An optical encoder sits behind a motor's rear bracket, and its board must stand true to the shaft. Your part holds it. z = 0 is the bracket's pad, on the shaft's axis, counting rearward.

The pad has a 27 H7 bore, true to the bearing, and M3 threads at x = ±30. An 8 mm plastic plate covers the pad; it has a 30.8 mm centre hole, which your part must centre, and 7 mm holes over the threads. A 12 x 22 x 5 lip seal must sit from z = 3.5 to 8.5. The hub, 14 mm across at its foot, starts at z = 11, and its 38 mm glass disc turns at z = 15 to 16.

The board's underside belongs at z = 18.5. At radius 24.5 it has screw holes of 2.7 at 30, 150 and 270 degrees, and dowel holes of 2.55 at 210 and 330. Behind the plate, stay within radius 35. Keep stray light off the disc. It gets warm, up to about 100 °C. 20,000 a year.

Plastic creeps when warm, so nothing that sets the board's place may rest on the plate. I let metal through it: a 30.6 mm stem and two 6.6 mm feet stand on the pad, and M3 screws go down through the feet. A pilot 26.98 across and 2.5 long centres the whole in the bracket's bore. The stem also centres the plate, with 0.1 mm all round.

At this volume the shape is die cast in A380. Feet, pilot and the seal's 22 mm seat are then turned in one chucking, so they are true to each other.

Above the plate the part is a cup with a 2 mm floor. Its wall starts 1.5 mm outside the disc and shades it. Five 6 mm posts rise to z = 18.5 and are faced together. Three are tapped M2.5. Two are reamed for 2.5 mm dowels, because screws in clearance holes wouldn't place the board closely enough.

The model, in FreeCAD:

```python
"""Encoder carrier. A cup that shades the disc and holds the dowelled board over it. Its stem, with the shaft seal inside, and its two feet pass through the plate and seat on the bracket, metal on metal.

z = 0 here is the plate's rear face, 8 mm behind the bracket's pad.
"""

import math

import FreeCAD as App
import Part
from FreeCAD import Vector

STOCK = 0.5  # left on the castings where they are machined
CORE_DRAFT = 1.5
CLEAR = {3: 3.4, 4: 4.5, 6: 6.6}
PITCH = {2.5: 0.45, 3: 0.5, 4: 0.7, 6: 1, 8: 1.25}
DOWEL_PRESS = 0.02
CARRIER_PILOT_D = 27  # H7, bored with the bearing's seat
PLATE_THICK = 8
COVER_R = 40
SEAL_D = 12
SEAL = (SEAL_D, 22, 5)
DISC_D = 38
CARRIER_HEIGHT, CARRIER_UNDER, CARRIER_BASE, CARRIER_SCREW = 10.5, 0.5, 2.5, 30  # the board's underside stands 2.5 over the disc, the sensors under it 1.6
CARRIER_SPIGOT, CARRIER_PLAY, STEM_D, FOOT_D, POST_D = 2.5, 0.02, 30.6, 6.6, 6
BOARD_PCD = 49
BOARD_THREAD = 5.5
BOARD_PIN = (2.5, 6)
BOARD_PIN_DEPTH = 4


def turned_by(point, degrees):
    a = math.radians(degrees)
    return (point[0] * math.cos(a) - point[1] * math.sin(a), point[0] * math.sin(a) + point[1] * math.cos(a))


def around(point, count=4):
    return [turned_by(point, 360 * k / count) for k in range(count)]


def lean(length, degrees):
    return length * math.tan(math.radians(degrees))


def outline(corners):
    """A closed wire from its corners (x, y), or (x, y, radius) where they are rounded."""
    points = [Vector(c[0], c[1], 0) for c in corners]
    bends = []
    for i, corner in enumerate(corners):
        p = points[i]
        if len(corner) == 2:
            bends.append((p,))
            continue
        radius = corner[2]
        u = (points[i - 1] - p).normalize()
        v = (points[(i + 1) % len(points)] - p).normalize()
        half = u.getAngle(v) / 2
        reach = radius / math.tan(half)
        middle = p + (u + v).normalize() * (radius / math.sin(half) - radius)
        bends.append((p + u * reach, middle, p + v * reach))
    edges = []
    for bend, following in zip(bends, bends[1:] + bends[:1]):
        if len(bend) == 3:
            edges.append(Part.Arc(*bend).toShape())
        edges.append(Part.LineSegment(bend[-1], following[0]).toShape())
    return Part.Wire(edges)


def section(corners):
    """Half a turned section from its corners (r, z)."""
    return Part.Face(outline(corners)).rotated(Vector(0, 0, 0), Vector(1, 0, 0), 90)


def turned(corners):
    """The solid turned about Z from half its section."""
    return section(corners).revolve(Vector(0, 0, 0), Vector(0, 0, 1), 360)


def core_pin(d, depth, draft=CORE_DRAFT):
    """A round pin with draft, for the feet and posts: diameter d at z = 0, narrower at its end; a negative depth goes toward -z."""
    return Part.makeCone(d / 2, d / 2 - lean(abs(depth), draft), abs(depth), Vector(0, 0, 0), Vector(0, 0, depth))


def drill_depth(m, thread):
    return thread + 4 * PITCH[m]


def tapped_hole(m, thread):
    """A blind tapped hole from z = 0 toward -z, with the drill's point."""
    r, deep = (m - PITCH[m]) / 2, drill_depth(m, thread)
    return turned([(0, 0), (m / 2, 0), (m / 2, -thread), (r, -thread), (r, -deep), (0, -deep - lean(r, 20))])


def drilled_hole(d, depth):
    """A blind hole from z = 0 toward -z, with the drill's point."""
    return turned([(0, 0), (d / 2, 0), (d / 2, -depth), (0, -depth - lean(d / 2, 20))])


def dowel_hole(d, depth):
    """Drilled 0.2 under and 1 deeper than it is reamed."""
    reamed = Part.makeCylinder((d - DOWEL_PRESS) / 2, depth, Vector(0, 0, -depth))
    return drilled_hole(d - 0.2, depth + 1).fuse(reamed).removeSplitter()


CARRIER_SCREWS = around((CARRIER_SCREW, 0), 2)
BOARD_SCREWS = around((0, -BOARD_PCD / 2), 3)
BOARD_PINS = around((0, BOARD_PCD / 2), 3)[1:]
CARRIER_TIP = -PLATE_THICK - CARRIER_SPIGOT
CARRIER_PILOT = [((CARRIER_PILOT_D - CARRIER_PLAY) / 2 - 0.4, CARRIER_TIP), ((CARRIER_PILOT_D - CARRIER_PLAY) / 2, CARRIER_TIP + 0.4), ((CARRIER_PILOT_D - CARRIER_PLAY) / 2, -PLATE_THICK)]
CARRIER_SEAT = [(SEAL[1] / 2 + 0.4, CARRIER_TIP), (SEAL[1] / 2 + 0.4, -6), (SEAL[1] / 2, -5), (SEAL[1] / 2, CARRIER_UNDER)]


def screw_pad(length, width, radius, draft):
    """A rounded pad with draft, as thick as the carrier's base."""
    wires = []
    for z in (CARRIER_UNDER, CARRIER_BASE):
        inset = lean(z - CARRIER_UNDER, draft)
        x, y, r = length / 2 - inset, width / 2 - inset, radius - inset
        wires.append(outline([(-x, -y, r), (x, -y, r), (x, y, r), (-x, y, r)]).translated(Vector(0, 0, z)))
    return Part.makeLoft(wires, True, True)


def carrier_casting():
    wall, seat, rim = DISC_D / 2 + 1.5, SEAL[1] / 2 - STOCK, CARRIER_HEIGHT - 1
    tip, foot, pilot = CARRIER_TIP - STOCK, -PLATE_THICK - STOCK, CARRIER_PILOT_D / 2 + STOCK
    cup = turned([(seat + 0.6, tip), (pilot - 0.1, tip), (pilot, foot), (STEM_D / 2 - 0.25, foot), (STEM_D / 2, CARRIER_UNDER), (wall + 2.4, CARRIER_UNDER), (wall + 2.1, rim), (wall + 0.3, rim),
                  (wall, CARRIER_BASE, 1), (8.1, CARRIER_BASE), (8, CARRIER_UNDER - STOCK), (seat, CARRIER_UNDER - STOCK)])
    pad = screw_pad(14, 12, 3, 3)
    pads = [pad.translated(Vector(x, y, 0)) for x, y in around((CARRIER_SCREW - 3, 0), 2)]
    foot_pin = core_pin(FOOT_D, foot - CARRIER_UNDER)
    feet = [foot_pin.translated(Vector(x, y, CARRIER_UNDER)) for x, y in CARRIER_SCREWS]
    post = core_pin(POST_D, CARRIER_HEIGHT + STOCK - CARRIER_UNDER)
    posts = [post.translated(Vector(x, y, CARRIER_UNDER)) for x, y in BOARD_SCREWS + BOARD_PINS]
    return cup.multiFuse(pads + feet + posts).removeSplitter()


far = COVER_R
carrier = carrier_casting()
carrier = carrier.cut(turned([(0, CARRIER_TIP - 1), (far, CARRIER_TIP - 1), (far, -PLATE_THICK), *CARRIER_PILOT[::-1], *CARRIER_SEAT, (0, CARRIER_UNDER)]))
carrier = carrier.cut(Part.makeBox(2 * far, 2 * far, 2 * STOCK, Vector(-far, -far, CARRIER_HEIGHT)))
for x, y in CARRIER_SCREWS:
    carrier = carrier.cut(Part.makeCylinder(CLEAR[3] / 2, CARRIER_HEIGHT - CARRIER_TIP, Vector(x, y, CARRIER_TIP)))
for spots, hole in ((BOARD_SCREWS, tapped_hole(2.5, BOARD_THREAD)), (BOARD_PINS, dowel_hole(BOARD_PIN[0], BOARD_PIN_DEPTH))):
    for x, y in spots:
        carrier = carrier.cut(hole.translated(Vector(x, y, CARRIER_HEIGHT)))

result = carrier.removeSplitter()
Part.show(result)
```
